A child building a toy has to join two stranded leads to a brass eyelet without solder or tools, and this part is pushed in by thumb to trap them. The datum is the face of three stake heads round the eyelet, each 4.2 mm across and centred 4.95 mm from its axis, 0.9 mm above its 7.5 mm flange; the eyelet's bore is 4.4 mm and ends 7.2 mm in, and behind it lies a space 5.1 mm across and 2.5 mm deep. Each lead has 1 mm insulation and a 0.38 mm bundle of strands, and both come in from the same side. The joint carries up to 1.5 A and must survive constant shaking; with two in a toy, 200,000 a year are wanted.

The stem does the electrical work: at 4.2 mm it leaves 0.2 mm on the wires' side of the bore, so the 0.38 mm bundles are squashed flat on the brass. It is hollow, to give a little under them. The 7.5 mm head rests on the stake heads and pinches the 1 mm insulation in the 0.9 mm gap, which keeps a pull off the bare strands.

Two prongs, split by a 1.2 mm slit, carry barbs that each stand 0.3 mm out past the bore's wall, 5 mm across the two, and click in behind the eyelet's end. The tip stops 0.5 mm short of the space's floor.

Polypropylene bends again and again without cracking, so the cap can be pulled and refitted. The barbs would be undercuts along the axis, so the mould parts through the axis, and a sliding pin forms the hollow. The pull-out force is to be tested.

The model, in OpenSCAD:

```openscad
// Terminal cap. Its hollow stem presses two bared wire ends on the eyelet's wall, and its head pinches their insulation.
// Two prongs click in behind the eyelet's end, and let go at about 20 N. The head's underside, which meets the stake heads, is z = 0; z runs from there into the eyelet.

$fn = 96;
eps = 0.01;

LEAD_IN = 0.3;
EYELET_D = 5;
EYELET_T = 0.3;
EYELET_L = 6;
EYELET_HEAD_H = 0.9;
CAP_HEAD_D = 7.5;
CAP_HEAD_T = 2;
CAP_HEAD_R = 0.5;
CAP_CORE_D = 2.4;
CAP_CORE_L = 2.6;
CAP_STEM_D = 4.2;  // leaves 0.2 in the eyelet for the 0.38 strands
CAP_STEM_L = 2.8;
CAP_PRONG_D = 3.8;
CAP_PRONG_Z = 3.4;
CAP_SLIT = 1.2;
CAP_SLIT_END = 1.6;
CAP_SLIT_R = 0.4;
CAP_BARB = 0.3;
CAP_BARB_W = 2.2;
CAP_NOSE_D = 3.4;
CAP_NOSE_L = 2;
CAP_CATCH_Z = EYELET_HEAD_H + EYELET_T + EYELET_L;
CAP_L = CAP_CATCH_Z + CAP_NOSE_L;

function lean(height, angle) = abs(height) * tan(angle);

bore_r = EYELET_D / 2 - EYELET_T;
stem_r = CAP_STEM_D / 2;
prong_r = CAP_PRONG_D / 2;
nose_r = CAP_NOSE_D / 2;
barb_r = bore_r + CAP_BARB;
crest_z = CAP_CATCH_Z + CAP_BARB;

module barbs() {
    intersection() {
        rotate_extrude()
            polygon([[0, CAP_CATCH_Z - bore_r], [barb_r, crest_z], [barb_r, crest_z + 0.2], [nose_r, CAP_L], [0, CAP_L]]);
        translate([-CAP_HEAD_D / 2, -CAP_BARB_W / 2, 0])
            cube([CAP_HEAD_D, CAP_BARB_W, CAP_L + eps]);
    }
}

module stem() {
    rotate_extrude()
        polygon([[0, -eps], [stem_r, -eps], [stem_r, CAP_STEM_L], [prong_r, CAP_PRONG_Z],
                 [prong_r, crest_z], [nose_r - LEAD_IN, CAP_L], [0, CAP_L]]);
}

// Widens towards the nose and runs on past it at the same slope
module slit() {
    end_z = 2 * CAP_L - CAP_PRONG_Z;
    end_w = 2 * CAP_SLIT_END - CAP_SLIT;
    rotate([90, 0, 0])
        linear_extrude(2 * stem_r, center = true)
            offset(r = CAP_SLIT_R) offset(delta = -CAP_SLIT_R)
                polygon([[-CAP_SLIT / 2, CAP_PRONG_Z], [CAP_SLIT / 2, CAP_PRONG_Z],
                         [end_w / 2, end_z], [-end_w / 2, end_z]]);
}

module head() {
    rotate_extrude()
        polygon(concat(
            [[0, 0], [0, -CAP_HEAD_T]],
            [for (a = [-90:5:0])
                [CAP_HEAD_D / 2 - CAP_HEAD_R + CAP_HEAD_R * cos(a),
                 -CAP_HEAD_T + CAP_HEAD_R + CAP_HEAD_R * sin(a)]],
            [[CAP_HEAD_D / 2, 0]]
        ));
}

module core() {
    h = CAP_HEAD_T + CAP_CORE_L + eps;
    translate([0, 0, -CAP_HEAD_T - eps])
        cylinder(h = h, r1 = CAP_CORE_D / 2 + lean(h, 1), r2 = CAP_CORE_D / 2);
}

difference() {
    union() {
        barbs();
        stem();
        head();
    }
    slit();
    core();
}
```
